In each slot of a 220 V servo motor's stator lie the sides of two coils that belong to different phases, and something has to keep them apart at up to 120 °C. Measured from the stator's axis, the slot is free between a wedge at 31.8 mm and a lined floor at 44.8 mm, and the coils leave at least 3.1 mm between them; the core is 90 mm long and the coils' ends stand 10 mm out of it on each side. It is pushed in endways after winding, then varnished, and 240,000 are needed a year.

A flat strip on the slot's middle line does the job, because the needle's lane already leaves room for it. Polyester film is the usual choice at this temperature; aramid would stand more heat than the winding will see.

The strip is 13 mm wide, exactly from the wedge to the lined floor, so no wire can creep round an edge. It is 110 mm long and covers the coils' ends as well, where two phases face each other outside the core. At 0.5 mm it is stiff enough to be pushed in from one end without buckling easily, and takes a sixth of the 3.1 mm lane. Varnish then fixes it to liner and wedge.

It is cut from sheet on a steel-rule die, which is cheap and quick to replace. The corners are rounded by 1 mm, but there is no real lead-in taper, so pushing it home needs some care.

The model, in build123d:

```python
"""Phase separator, lying flat: the origin is the middle of its lower face, X runs along the slot and Y across the strip, from wedge to floor. In the motor its middle is 38.3 mm from the stator's axis, from which SLOT_TOP, SLOT_FLOOR and WEDGE_FROM are measured."""

from build123d import *

SLOT_TOP = 30.8
SLOT_FLOOR = 45.3
LINER_T = 0.5
WEDGE_T = 0.5
SEPARATOR_T = 0.5
SEPARATOR_L = 110
WEDGE_FROM = SLOT_TOP + LINER_T
SEPARATOR_W = SLOT_FLOOR - LINER_T - WEDGE_FROM - WEDGE_T
length = SEPARATOR_L
width = SEPARATOR_W
thick = SEPARATOR_T

with BuildPart() as piece:
    with BuildSketch():
        RectangleRounded(length, width, 1)
    extrude(amount=thick)

result = piece.part
```
